At the front of a children's unicycle saddle we need one piece that does two jobs: it protects the nose in falls, and it gives a child's hand something to hold while riding or carrying the 5 kg machine. 20,000 a year.

Datum: on the saddle's underside, on the centreline, where the straight nose begins; x runs forward, z up, square to the underside. On the upright machine the nose climbs: x points 42 degrees above level, and z leans back as much.
- Covered nose: 41 mm radius about x = 11 mm, with a seam about 50 mm up that must stay clear.
- Steel base: a face 15 mm up, in a channel 45 mm wide there and 56 mm at its mouth that ends in a half round about x = 14 mm, with four M6 studs at x = 1 and 18 mm, 9 mm each side of the middle, reaching down to z = 1 mm. Each takes a 12 mm washer and a lock nut, 8.6 mm high together, which fingers must not catch on.

Expect falls onto tarmac, rain, and small hands pulling upward.

Holding on means pulling upward, so the fingers should hook in from below. The nose sits in a cup, and ahead of it a hood juts out with its underside open. Between cup and hood there is about 24 mm fore and aft at the opening, narrowing to about 12 mm at the top, and over 30 mm of height beside the cup. How well a child's fingers fit is to be tested.

PP suits both jobs: it flexes in a fall and is pleasant to grip. One injection moulding avoids a joint between handle and guard that could work loose.

The hood's roof is 3.3 mm thick, crowned, and falls away in front at 57 degrees to the underside. On the upright machine that is only 15 degrees from level, so it does not turn a blow aside: in a forward fall the hood's lower rim lands first. The hood's upper edge is rounded to 3 mm. The fingers hook round the lower rim, and one only about 2 mm thick in front, with square edges, would dig into them. So the rim is 5 mm thick at the sides and nearly 6 mm in front, and both its edges are rounded to 2 mm. The thickness is added outside, clear of the finger space, and the wall thins steadily upward from the rim, so that the mould's upper half draws off it. The cup leaves 0.2 mm round the foot of the cover and ends about 18 mm below the seam.

Four studs in two rows resist the hood's leverage. Their nuts sit in a pocket 33 x 34 mm, sunk from below under a 4 mm top that bears on the steel, away from the finger space.

The model, in FreeCAD:

```python
"""Front bumper."""

import FreeCAD as App
import Part
from FreeCAD import Vector
from math import radians, tan

SADDLE_R = 195
FRONT_TILT = 42
FRONT_S = SADDLE_R * radians(FRONT_TILT)
NOSE = (154, 41, 50, 1.5, 10.5)
CHANNEL_HIGH = 15
CHANNEL_FOOT = 28
PLATE_T = 4
BOLT_Y = 9
BOLT_HOLE = 6.6
FRONT_CUP = (1, 18)
PLATE_UNDER = CHANNEL_HIGH - PLATE_T
BUMPER_WALL, BUMPER_FLOOR, BUMPER_GAP = 3.3, 4, 0.2
FRONT_EDGE = [(9, -BUMPER_FLOOR), (22.5, 29.5), (58, 33.8)]
GRIP_R, GRIP_X, GRIP_CROWN_R = 44.6, 37.5, 60
RIM_DRAFT, RIM_ROUND = 4.5, 2  # the hood's wall thickens downward to a rim at least 5 thick
GRIP_UNDER, GRIP_RIDGE, GRIP_SLOPE = [(50, -BUMPER_FLOOR), (95, -21)], (69, 28), 57


def round_nose(x, r, bottom, top, draft):
    """A body with parallel sides and a round end about x; it narrows upward by draft."""
    r_top = r - (top - bottom) * tan(radians(draft))
    end = Part.makeCone(r, r_top, top - bottom, Vector(x, 0, bottom), Vector(0, 0, 1), 180)
    end.rotate(Vector(x, 0, bottom), Vector(0, 0, 1), -90)
    section = Part.makePolygon([
        Vector(x, -r, bottom),
        Vector(x, r, bottom),
        Vector(x, r_top, top),
        Vector(x, -r_top, top),
        Vector(x, -r, bottom),
    ])
    return end.fuse(Part.Face(section).extrude(Vector(-100, 0, 0))).removeSplitter()


def side_cut(corners, radii=()):
    """A prism across the saddle, from a side outline with some corners rounded."""
    points = [Vector(x, 100, z) for x, z in corners]
    prism = Part.Face(Part.makePolygon(points + points[:1])).extrude(Vector(0, -200, 0))
    for (x, z), r in radii:
        corner = Vector(x, 0, z)
        edge = min(prism.Edges, key=lambda e: e.CenterOfMass.distanceToPoint(corner))
        prism = prism.makeFillet(r, [edge])
    return prism


def rounded_outline(x, z, length, width, r):
    """A rectangle with rounded corners at height z, centred on x."""
    a, b = length / 2 - r, width / 2 - r
    arcs = [
        Part.makeCircle(r, Vector(x + dx, dy, z), Vector(0, 0, 1), start, start + 90)
        for dx, dy, start in [(a, b, 0), (-a, b, 90), (-a, -b, 180), (a, -b, 270)]
    ]
    edges = []
    for arc, following in zip(arcs, arcs[1:] + arcs[:1]):
        edges += [arc, Part.makeLine(arc.Vertexes[-1].Point, following.Vertexes[0].Point)]
    return Part.Wire(edges)


def rounded_block(x, bottom, length, width, r, height):
    """A block with rounded corners, centred on x, with a draft of 1 degree."""
    inset = height * tan(radians(1))
    lower = rounded_outline(x, bottom, length, width, r)
    upper = rounded_outline(x, bottom + height, length - 2 * inset, width - 2 * inset, r - inset)
    return Part.makeLoft([lower, upper], True, True)


def nut_cup(rows, wall):
    """The cup that reaches up to the base and holds two nuts in each row; wall 0 gives its hollow."""
    cup = rounded_block(
        (rows[0] + rows[-1]) / 2,
        -1 if wall else -BUMPER_FLOOR - 1,
        rows[-1] - rows[0] + 16 + 2 * wall,
        2 * BOLT_Y + 16 + 2 * wall,
        7.9 + wall,
        CHANNEL_HIGH + 1 if wall else PLATE_UNDER + BUMPER_FLOOR + 1,
    )
    if wall:
        return cup.makeFillet(1.5, [e for e in cup.Edges if e.BoundBox.ZMin > CHANNEL_HIGH - 0.1])
    bolts = [
        Part.makeCylinder(BOLT_HOLE / 2, 2 * PLATE_T + 1, Vector(x, y, PLATE_UNDER - PLATE_T - 0.5))
        for x in rows
        for y in (-BOLT_Y, BOLT_Y)
    ]
    return cup.multiFuse(bolts)


def tongue(x0, x1):
    return rounded_block((x0 + x1) / 2, -BUMPER_FLOOR, x1 - x0, 2 * CHANNEL_FOOT, 4, BUMPER_FLOOR)


NOSE_X = NOSE[0] - FRONT_S


def grip_deck(inset):
    """What lies under the grip's crowned, falling top, less inset."""
    r = GRIP_CROWN_R - inset
    right = Vector(-150, r, -GRIP_CROWN_R)
    crown = Vector(-150, 0, r - GRIP_CROWN_R)
    left = Vector(-150, -r, -GRIP_CROWN_R)
    down = Vector(0, 0, -150)
    section = Part.Wire([
        Part.Arc(right, crown, left).toShape(),
        Part.makeLine(left, left + down),
        Part.makeLine(left + down, right + down),
        Part.makeLine(right + down, right),
    ])
    deck = Part.Face(section).extrude(Vector(300, 0, 0))
    deck.rotate(Vector(0, 0, 0), Vector(0, 1, 0), GRIP_SLOPE)
    deck.translate(Vector(GRIP_RIDGE[0], 0, GRIP_RIDGE[1]))
    return deck


def finger_room():
    low, high = -30, GRIP_RIDGE[1] - BUMPER_WALL
    lean = tan(radians(1))
    return (
        round_nose(GRIP_X - 0.7, GRIP_R - 2.4, -22, 40, 0.7)
        .common(grip_deck(BUMPER_WALL))
        .cut(round_nose(NOSE_X, NOSE[1] + BUMPER_GAP + 2, -23, 41, -0.7))
        .common(side_cut([(28.5 + low * lean, low), (28.5 + high * lean, high), (120, high), (120, low)]))
    )


def make_front_bumper():
    """A cup round the saddle's nose, and ahead of it a hood that the fingers reach into from below."""
    hood = round_nose(GRIP_X - 0.7, GRIP_R + 3.8, -22, 80, RIM_DRAFT).common(grip_deck(0))
    hood = hood.makeFillet(3, [e for e in hood.Edges if isinstance(e.Curve, Part.BSplineCurve)])
    above = Part.makeBox(400, 400, 200, Vector(-200, -200, GRIP_RIDGE[1]))
    outline = side_cut(
        [*FRONT_EDGE, (95, FRONT_EDGE[-1][1]), *GRIP_UNDER[::-1]],
        [(FRONT_EDGE[1], 14), (GRIP_UNDER[0], 25)],
    )
    bumper = (
        hood.cut(above)
        .fuse(round_nose(NOSE_X, NOSE[1] + BUMPER_GAP + 2.6, GRIP_RIDGE[1] - 2, 40, 1))
        .common(outline)
        .cut(finger_room())
    )
    # Both edges of the lower rim, picked in front; the rounding runs on along the sides
    front = App.BoundBox(50, -50, -20, 90, 50, -8)
    bumper = bumper.makeFillet(RIM_ROUND, [e for e in bumper.Edges if front.isInside(e.CenterOfMass)])
    return (
        bumper.cut(round_nose(NOSE_X, NOSE[1] + BUMPER_GAP, 0, 46, -0.6))
        .fuse(tongue(6, 16))
        .fuse(nut_cup(FRONT_CUP, 2.4))
        .cut(nut_cup(FRONT_CUP, 0))
        .removeSplitter()
    )


result = make_front_bumper()
Part.show(result)
```
